Design the rear half of the pod that forms a toy robot's right shoulder, 200,000 a year. It meets the front half in the plane of the arm's swing axis, and measured outward from the torso's face the front brings a pivot at 16.3 mm, 5.7 mm across at its tip, which ends 7.2 mm behind that plane and takes a 2 x 8 screw, and a 2 mm dowel, 2.5 mm long, at 6.9 mm and 10 mm above the axis. On the pivot turns an arm head 23 mm across that reaches 6 mm behind the plane and is pushed rearward by a friction ring; its neck, 7 mm wide toward the torso and 9 mm outward, hangs 5 degrees inward of square to the axis and spreads 95 degrees outward, while a 13.5 mm square disc from 0.4 to 2.7 mm must be keyed against 0.07 N m; its 16 mm square plate, from there to 4.1 mm, lies inside the pod's wall and keeps the pod on the torso.

The friction ring needs something firm to push the arm against. That is an 8.6 mm post whose face lies 6 mm behind the joint plane, in line with the pivot. Its end is a socket that centres the pivot's tip.

The screw's head sits on a 1.6 mm floor at the bottom of a 4.6 mm well, so 6.4 mm of an 8 mm screw bites in the pivot. With a 2.1 mm dowel hole to stop the halves from turning, one screw is enough.

The shell is moulded in ABS, 2 mm thick, and pulled rearward. The disc's half-square and the neck's slot both open at the joint, so neither needs a slide. The slot is 6.3 mm deep, which clears the neck, and its ends are the stops of the spread. The well stays open at the back, where it saves a cap.

The model, in build123d:

```python
"""Right pod back.

z runs outward along the swing axis from the torso's face, and y rearward. x points down in the left piece, and up once that is mirrored.
"""

import functools
import math
from bisect import bisect
from itertools import accumulate
from build123d import *

BACK = (0, 1, 0)
UP = (0, 0, 1)
DRAFT, RIB_DRAFT, SKIN_DRAFT = 1, 0.6, 1.5
SHUT_DRAFT = 3  # the edge of a notch, along which cavity and core shut on each other
FAR = 45  # beyond every shell
CLEAR_D = 2.3
SPIGOT_D = 4.1
SPIGOT_IN = 1.2
WELL_D = 4.6
WELL_FLOOR = 1.6
SEAT = 1.4  # from the parting to where boss and well meet
SHOULDER_TILT = 18
SPREAD_RANGE = (0, 95)
POD = ((0.5, -14, 14.2, 15.5, 15.5, 2.8), (4, -14.8, 14.4, 17, 17, 2.9), (12, -14.6, 14.6, 18, 18, 3), (20, -14.8, 14.4, 17.5, 17.5, 3),
       (24.5, -14.4, 11.3, 15.5, 15.5, 2.8), (27.3, -10.5, 6.8, 12.3, 12.3, 2.6), (28.8, -5, 1.5, 8.5, 8.5, 2.4))
POD_WALL = 2
SPREAD_AT, ARM_HANG = 16.3, 13  # the spread axis along the swing axis; the arm's angle from plumb
DISC_SQUARE = 13.5
ARM_HEAD_DEPTH = 6
ARM_NECK = (-7, 9)
PIVOT_D = 6
sin, cos, tan = (lambda a, f=f: f(math.radians(a)) for f in (math.sin, math.cos, math.tan))


def swung(point, about, angle):
    a, b = point[0] - about[0], point[1] - about[1]
    return about[0] + a * cos(angle) - b * sin(angle), about[1] + a * sin(angle) + b * cos(angle), *point[2:]


def spot(way, a, b, h=0):
    return Vector((0, a, b) if way[0] else (a, 0, b) if way[1] else (a, b, 0)) + Vector(way) * h


def post(way, at, d, h0, h1, draft=0):
    """A round post or hole, d across at h0, that widens toward h1 by its draft."""
    plane, length = Plane(spot(way, *at, h0), z_dir=Vector(way) * (h1 - h0)), abs(h1 - h0)
    return Solid.make_cone(d / 2, d / 2 + length * tan(draft), length, plane) if draft else Solid.make_cylinder(d / 2, length, plane)


def outline(way, corners, h=0, inset=0):
    """A closed wire through corners (a, b) or (a, b, radius), moved in by inset."""
    points = [Vector(c[0], c[1]) for c in corners]
    turn = math.copysign(1, sum(p.cross(q).Z for p, q in zip(points, points[1:] + points[:1])))
    runs = []
    for k, corner in enumerate(corners):
        into, out = (points[k] - points[k - 1]).normalized(), (points[(k + 1) % len(points)] - points[k]).normalized()
        bend = math.atan2(into.cross(out).Z, into.dot(out))
        left = Vector(-(into + out).Y, (into + out).X).normalized()
        tip = points[k] + left * (turn * inset / math.cos(bend / 2))
        if len(corner) > 2:
            r = max(corner[2] - inset * turn * math.copysign(1, bend), 0.2)
            leg = r * abs(math.tan(bend / 2))
            run = [tip - into * leg, tip + left * math.copysign(r / math.cos(bend / 2) - r, bend), tip + out * leg]
        else:
            run = [tip]
        runs.append([spot(way, p.X, p.Y, h) for p in run])
    edges = []
    for run, following in zip(runs, runs[1:] + runs[:1]):
        edges += [Edge.make_three_point_arc(*run)] if len(run) > 1 else []
        edges.append(Edge.make_line(run[-1], following[0]))
    return Wire(edges)


def slab(way, corners, h0, h1, draft=0, inset=0, edge=0):
    """An outline drawn from h0 to h1; it widens by its draft, and its far edge is rounded."""
    near = outline(way, corners, h0, inset)
    if draft:
        solid = Solid.make_loft([near, outline(way, corners, h1, inset - abs(h1 - h0) * tan(draft))], ruled=True)
    else:
        solid = Solid.extrude(Face(near), Vector(way) * (h1 - h0))
    return solid.fillet(edge, solid.faces().sort_by(Axis((0, 0, 0), Vector(way) * (h1 - h0)))[-1].edges()) if edge else solid


def box(a0, a1, b0, b1, r=0):
    return tuple((a, b, r) if r else (a, b) for a, b in ((a0, b0), (a1, b0), (a1, b1), (a0, b1)))


def turned(profile, at=(0, 0, 0), axis=UP):
    """A profile of corners (radius, height) turned about an axis."""
    solid = Solid.revolve(Face(outline(BACK, profile)), 360, Axis.Z)
    return solid.moved(Location(Plane(at, z_dir=axis)))


def below(inset):
    """Rooms reach a little past the parting, skins end on it."""
    return -0.3 if inset > 0 else 0


def halved(solid, way, inset=0):
    return solid.split(Plane(Vector(way) * below(inset), z_dir=way), Keep.TOP)


def smooth(xs, values):
    """A curve through the values that never overshoots them."""
    rates = [(v - u) / (b - a) for a, b, u, v in zip(xs, xs[1:], values, values[1:])]
    slopes = [rates[0], *(2 * p * q / (p + q) if p * q > 0 else 0 for p, q in zip(rates, rates[1:])), rates[-1]]

    def value(x):
        k = min(max(bisect(xs, x) - 1, 0), len(xs) - 2)
        h = xs[k + 1] - xs[k]
        t = min(max((x - xs[k]) / h, 0), 1)
        return (1 + 2 * t) * (1 - t) ** 2 * values[k] + t * (1 - t) ** 2 * h * slopes[k] + t * t * (3 - 2 * t) * values[k + 1] + t * t * (t - 1) * h * slopes[k + 1]
    return value


@functools.cache
def profile(rows, way, inset=0):
    """For a body of rows: its two edges on the parting, its depth along the way and its fullness, at any z."""
    rows = [r if len(r) == 6 else (r[0], -r[1], *r[1:]) for r in rows]
    zs = [r[0] for r in rows]
    low, high, deep, full = (smooth(zs, [sign * r[k] for r in rows]) for k, sign in ((1, -1), (2, 1), (4 if sum(way) > 0 else 3, 1), (5, 1)))
    inside = lambda f, z: (min if inset > 0 else max)(f(z + inset * sin(t)) - inset * cos(t) for t in range(-90, 91, 6))
    return lambda z: (-inside(low, z), inside(high, z), inside(deep, z), full(z))


@functools.cache
def hull(rows, way, inset=0, shut=(True, True), sections=18):
    """Half of a smooth body lofted along z, moved in by inset. Its sides and ends lean in from the parting. A room runs past an end that isn't shut."""
    shape, past = profile(rows, way, inset), 0.6
    z0, z1 = rows[0][0] + (inset if shut[0] else -abs(inset)), rows[-1][0] - (inset if shut[1] else -abs(inset))
    fine = [(z, *shape(z)) for z in (z0 + (z1 - z0) * k / 120 for k in range(121))]
    run = [0, *accumulate(math.hypot(q[0] - p[0], max(abs(v - u) for u, v in zip(p[1:4], q[1:4]))) for p, q in zip(fine, fine[1:]))]
    height, wires = smooth(run, [f[0] for f in fine]), []
    for k in range(sections):
        z = height(run[-1] * k / (sections - 1))
        a0, a1, deep, n = shape(z)
        half, tilt, points = (a1 - a0) / 2, tan(DRAFT) * (1 - 2 * k / (sections - 1)), []
        for t in range(0, 181, 10):
            r = (abs(cos(t)) ** n + abs(sin(t)) ** n) ** (-1 / n)
            h = (deep + past) * r * sin(t) - past
            points.append(spot(way, (a0 + a1) / 2 + (half - h * tan(SKIN_DRAFT)) * r * cos(t), z + tilt * h, h))
        ends = [spot(way, -tan(SKIN_DRAFT), s * tilt, s) * ((deep + past) * math.pi / 18) for s in (1, -1)]
        wires.append(Wire([Edge.make_spline(points, ends, parameters=list(range(19)), scale=False), Edge.make_line(points[-1], points[0])]))
    return halved(Solid.make_loft(wires), way, inset)


def notch(way, corners, deep, inset=0):
    """An opening from the parting, whose outline holds at its deep end. Its edges lean, so that the mould shuts off on them."""
    return slab(way, corners, deep, -1, SHUT_DRAFT, inset)


def wells(way, places, seat=SEAT):
    return [post(way, at, WELL_D, seat + WELL_FLOOR, FAR, RIB_DRAFT) for at in places]


def screw_holes(way, places, seat=SEAT, spigot=SPIGOT_D):
    """The screw's hole through a well's floor, and the socket for the other half's spigot."""
    holes = [(0, seat - SPIGOT_IN - 0.1), (spigot / 2 + 0.2, seat - SPIGOT_IN - 0.1), (spigot / 2 + 0.05, seat), (CLEAR_D / 2, seat),
             (CLEAR_D / 2, seat + WELL_FLOOR + 0.1), (0, seat + WELL_FLOOR + 0.1)]
    return [turned(holes, spot(way, *at), way) for at in places]


SPREAD = (0, SPREAD_AT)
POD_TURN = 90 - SHOULDER_TILT + ARM_HANG  # from the pod's frame to the arm's


def pod_notches(way):
    """The slot in which the arm spreads, whose ends stop the arm's neck; and the square for the friction disc."""
    square = DISC_SQUARE / 2 + 0.15
    shut, wide = ([swung((x, SPREAD_AT - along), SPREAD, POD_TURN + spread) for along in (20, 5)] for x, spread in zip(ARM_NECK, SPREAD_RANGE))
    return [notch(way, (shut[0], (20, SPREAD_AT + 20), *wide, shut[1]), ARM_HEAD_DEPTH + 0.3, 0.1), notch(way, box(-square, square, -1, 3.2), square - 0.05, 0.1)]


def pod_shell(way, *inside):
    with BuildPart() as shell:
        add(hull(POD, way))
        add(hull(POD, way, POD_WALL).cut(*inside), mode=Mode.SUBTRACT)
        add([pod_notches(way)[0].cut(*inside), pod_notches(way)[1]], mode=Mode.SUBTRACT)
    return shell.part


POD_DOWEL, POD_DOWEL_D, POD_SEAT = (-10, 6.9), 2, ARM_HEAD_DEPTH + SPIGOT_IN


def dowel_boss(way):
    """A boss tied to the pod's top by a web."""
    a, b = POD_DOWEL
    return [post(way, POD_DOWEL, 3.8, -1, FAR, RIB_DRAFT), slab(way, box(a - 5, a, b - 1.3, b + 1.3), -1, FAR, RIB_DRAFT)]


@functools.cache
def make_left_pod_back():
    """The pivot's screw lies open in its well"""
    with BuildPart() as shell:
        add(pod_shell(BACK, post(BACK, SPREAD, PIVOT_D + 2.6, ARM_HEAD_DEPTH, FAR, RIB_DRAFT), *dowel_boss(BACK)))
        add([*wells(BACK, [SPREAD], POD_SEAT), *screw_holes(BACK, [SPREAD], POD_SEAT, PIVOT_D - 0.2), post(BACK, POD_DOWEL, POD_DOWEL_D + 0.1, -1, 3)],
            mode=Mode.SUBTRACT)
    return shell.part


piece = make_left_pod_back()

with BuildPart() as twin:
    add(piece.mirror(Plane.YZ))

result = twin.part
```
